Design the top plate of a three-legged drawing toy. The origin is the toy's upright axis, with y toward the rear.

- Legs: three marker pens, 9.86 mm across here, at radius 48 mm and 90°, 210° and 330°. Held by friction, moved by hand.
- Fins: three, 2.2 mm thick, pushed in radially at 30°, 150° and 270°. Their 2.0 mm slots grip the plate inside radius 38 mm.
- Motor: its rear boss comes up from below, 10 mm across with a flat at y = 4 mm. It must set the plate's angle and not turn at 3.5 mN m.
- Head: two walls, 2.2 mm thick, centred at x = ±18.9 mm, from y = -28.8 to 40.2 mm. Each has two tabs with 20 mm necks, centred at y = -11.3 and 22.7 mm when home, and a 3 mm toe forward. They drop in 3.2 mm further back, without force, and slide forward.

Inside the head, the plate carries 67 g. Yearly need: 50,000.

The head's rear corners lie 44.9 mm from the axis, so a 90 mm disc just carries them. The markers stand further out, at 48 mm. Instead of a larger disc I add three 25 mm ears, blended in with 6 mm radii. Each leaves 7.8 mm of board round its hole.

Foam board, 2.2 mm thick, suits the friction fits and is die-cut in one stroke. The marker holes are 9.4 mm, 0.46 mm under the barrels. The fin slots are 2.0 mm wide, from radius 38 mm to the rim, with rounded mouths.

The slots for the head's tabs are different. They are a full 2.2 mm wide, so the tabs drop in freely, and 23.4 mm long: neck, toe and 0.4 mm of play.

In the middle is a D-shaped hole, 0.1 mm tight all round on the motor's boss. Its flat sets the plate's angle and takes the motor's torque.

The part in CadQuery (millimetres):

```python
"""Upper deck."""

import math
import cadquery as cq

BOARD = 2.2
GRIP = 0.2  # how much the board is squeezed in a fit, 9% of its thickness
SLOT = BOARD - GRIP
MOUTH = 1.5  # radius where a slot opens at a deck's rim
UPPER_D = 90
EAR_D = 25
EAR_BLEND = 6
MARKER_CIRCLE = 48  # radius
MARKER_ANGLES = {"Yellow": 210, "Orange": 330, "Green": 90}
FIN_ANGLES = (270, 30, 150)
UPPER_HOLE = 9.4
UPPER_LAP = 38
FIN_TONGUE = 31  # radius at which the part above the upper deck ends; the front fin backs the head's front there
HEAD_W = 35.6  # between the side walls: the 35 mm battery box, the liner and 0.2 of play
HEAD_FRONT = -FIN_TONGUE
HEAD_INSIDE = HEAD_FRONT + BOARD
SIDE_L = 69
SIDE_MID = HEAD_INSIDE + SIDE_L / 2
SIDE_X = (HEAD_W + BOARD) / 2
SIDE_TAB_W, SIDE_TAB_AT = 20, 17
HOOK_L = 3
HOOK_PLAY = 0.4
REAR_BOSS_D = 10
REAR_BOSS_FLAT = 4


def edges_at(body, *points):
    uprights = body.edges("|Z")
    return [uprights.edges(cq.selectors.NearestToPointSelector((x, y, BOARD / 2))).val() for x, y in points]


def slot_mouths(body, radius):
    """The corners where the three fin slots open at a deck's rim."""
    points = []
    for angle in FIN_ANGLES:
        c, s = math.cos(math.radians(angle)), math.sin(math.radians(angle))
        for y in (-SLOT / 2, SLOT / 2):
            points.append((radius * c - y * s, radius * s + y * c))
    return edges_at(body, *points)


def marker_places():
    return cq.Workplane("XY").polarArray(MARKER_CIRCLE, MARKER_ANGLES["Green"], 360, len(MARKER_ANGLES))


def rear_boss_outline(inset=0):
    radius = REAR_BOSS_D / 2 - inset
    flat = REAR_BOSS_FLAT - inset
    half = math.sqrt(radius**2 - flat**2)
    return cq.Workplane("XY").moveTo(-half, flat).threePointArc((0, -radius), (half, flat)).close()


deck = cq.Workplane("XY").circle(UPPER_D / 2).extrude(BOARD)
deck = deck.union(marker_places().circle(EAR_D / 2).extrude(BOARD))
deck = (
    deck.edges("|Z")
    .filter(
        lambda e: abs(math.hypot(e.Center().x, e.Center().y) - UPPER_D / 2) < 0.01
        and abs(e.Center().x) < UPPER_D / 2 - 0.01
    )
    .fillet(EAR_BLEND)
)

slots = (
    cq.Workplane("XY")
    .polarArray(UPPER_LAP + UPPER_D / 2, FIN_ANGLES[0], 360, len(FIN_ANGLES))
    .rect(UPPER_D, SLOT)
    .extrude(BOARD)
)
deck = deck.cut(slots)
deck = deck.newObject(slot_mouths(deck, UPPER_D / 2)).fillet(MOUTH)

deck = deck.cut(marker_places().circle(UPPER_HOLE / 2).extrude(BOARD))

# the hooked tabs drop in without a squeeze
side_slots = (
    cq.Workplane("XY", origin=(0, SIDE_MID + (HOOK_L + HOOK_PLAY) / 2, 0))
    .rarray(2 * SIDE_X, 2 * SIDE_TAB_AT, 2, 2)
    .rect(BOARD, SIDE_TAB_W + HOOK_L + HOOK_PLAY)
    .extrude(BOARD)
)
deck = deck.cut(side_slots)

deck = deck.cut(rear_boss_outline(GRIP / 2).extrude(BOARD))  # its flat takes the 130 motor's torque

result = deck
```
